- Function: mounts a small electric motor inside the round underwater pod of a bait boat, centred and unable to turn.
- Datum: the shaft's axis and the pod's shoulder.
- Motor: 27.7 mm can, 100 g. On its face are a 10 mm pilot 2.5 mm high and two M2.5 threads, 16 mm apart and 4.5 mm deep.
- Pod: bore of 31.2 mm down to a shoulder that narrows it to 29 mm. Two keys, 3 mm wide, stand in the bore opposite each other, in line at right angles to the motor's threads. Their inner faces are 14.55 mm from the axis, their corners are sharp, and they rise 1.1 mm from the shoulder.
- Cap: a ring of 27 to 30 mm diameter presses toward the shoulder. Its length can be matched to this piece.
- Torque: 0.02 N m, both ways.
- Closed space, some condensation.
- 40,000 a year.

The neighbours set most of the outline; what remains is how thick it is and what it is made of. Flat sheet is enough. At 0.02 N m each key carries 0.02 / (2 x 0.015) = 0.7 N, and the pod's cap clamps the rim.

I take 1.2 mm stainless 304, stamped and tumbled. It does not rust from condensation. At this thickness an M2.5 x 4 screw still has 2.8 mm of thread in the motor and cannot reach the bottom of the hole. The plate also stands 0.1 mm higher than the keys, so the cap presses on it and not on them.

- The disc is 30.8 mm wide: 0.2 mm clear of the bore all round, with 0.9 mm resting on the shoulder.
- A 10.1 mm hole fits closely on the motor's pilot and centres it. The two screw holes are 2.7 mm, so they do not fight the pilot.
- Two notches 3.3 mm wide fit over the keys. Their floors are 14.4 mm from the axis, just inside the keys' faces. The notches' corners have a radius of 0.4 mm and meet the keys' corners before the sides touch, so the play is about 0.1 mm in all, less than the 0.3 mm between the widths.

CAD program (FreeCAD, mm):

```python
"""Motor plate."""

import FreeCAD as App
import Part
from FreeCAD import Vector

KEY_W = 3
MOTOR_PILOT = 10
MOTOR_HOLES = 16
PLATE_T, PLATE_D, PLATE_KEY_R, PLATE_HOLES, KEY_NOTCH = 1.2, 30.8, 14.4, (MOTOR_PILOT + 0.1, 2.7), (KEY_W + 0.3, 2.5, 0.4)

plate = Part.makeCylinder(PLATE_D / 2, PLATE_T)
cuts = [Part.makeCylinder(PLATE_HOLES[0] / 2, PLATE_T)]
for x in (-MOTOR_HOLES / 2, MOTOR_HOLES / 2):
    cuts.append(Part.makeCylinder(PLATE_HOLES[1] / 2, PLATE_T, Vector(x, 0, 0)))

notch = Part.makeBox(KEY_NOTCH[0], KEY_NOTCH[1], PLATE_T, Vector(-KEY_NOTCH[0] / 2, PLATE_KEY_R, 0))
upright = [e for e in notch.Edges if abs(e.CenterOfMass.z - PLATE_T / 2) < 1e-6]
notch = notch.makeFillet(KEY_NOTCH[2], upright)
cuts += [notch, notch.rotated(Vector(0, 0, 0), Vector(0, 0, 1), 180)]

result = plate.cut(cuts).removeSplitter()
Part.show(result)
```
